- Closes the rear of a desk drawer and takes the jerk when the drawer reaches its stop.
- The drawer's sides are 449 mm apart. Each has an upright groove 15.2 mm wide and 4.5 deep for this part.
- It stands on the drawer's 6 mm bottom, which slides in beneath it. The desk top is 79 mm above the bottom's upper face.
- Paper is stacked 60 mm deep in front of it. Air must escape over it when the drawer is pushed shut.
- From below come two 3 mm screws, 110 mm either side of the middle, reaching 14 mm in, and two 4 mm screws, 22 mm either side, reaching 22 mm in.
- Jerk: 150 N rearward, shared by the two 4 mm screws, which are also pulled down with 260 N each.
- Dry winters, damp summers; 300 a year.

Beech holds screws well, and with the grain running along the part all four enter across the grain. The part is crosscut to 458 mm, which fills both grooves, and is 15 mm thick to slide into them with 0.2 mm for glue.

At 69 mm high it stands above the paper and leaves 10 mm under the desk top for air.

The jerk bends it between the sides: 75 N × 202 mm = 15 Nm, over a section of 69 × 15² / 6 = 2,590 mm³, gives 6 MPa, which is light for beech.

Pilot holes are bored 2.1 mm for the small screws and 2.8 for the large, 0.5 mm deeper than the tips. The larger ones leave 6 mm of wood on each side.

CAD program (CadQuery, mm):

```python
"""Drawer back."""

import cadquery as cq

WIDTH = 1000
TOP = 745  # writing surface
SIDE_T = 22
BOARD = 18
PLY = 6
INNER = WIDTH / 2 - SIDE_T
DECK = TOP - BOARD  # underside of top and lid
DRAWER_PLAY = 1  # at each side of the drawer
SPARE = 0.5  # under the tips of screws
BAY_W = INNER - BOARD / 2
DRAWER_W = BAY_W - 2 * DRAWER_PLAY
DRAWER_T = 9
DADO_D = 4.5
END_T, END_DROP = 15, 10  # drawer back
END_L = DRAWER_W - 2 * (DRAWER_T - DADO_D)
FLOOR_Z, BOTTOM_SCREW_X = 645, 110  # middle of the drawer bottom, its screws
STOP_H = 32
STOP_SCREW_X = 22
BOTTOM_SCREW, STOP_SCREW = (3, 20), (4, 60)
PILOT = {3: 2.1, 4: 2.8}

part = cq.Workplane("XY").box(
    END_L, END_T, DECK - END_DROP - FLOOR_Z - PLY / 2, centered=(True, True, False)
)

for x, (d, length), grip in (
    (BOTTOM_SCREW_X, BOTTOM_SCREW, PLY),
    (STOP_SCREW_X, STOP_SCREW, PLY + STOP_H),
):
    part = (
        part.faces("<Z")
        .workplane(origin=(0, 0, 0))
        .pushPoints([(-x, 0), (x, 0)])
        .hole(PILOT[d], length - grip + SPARE)
    )

result = part
```
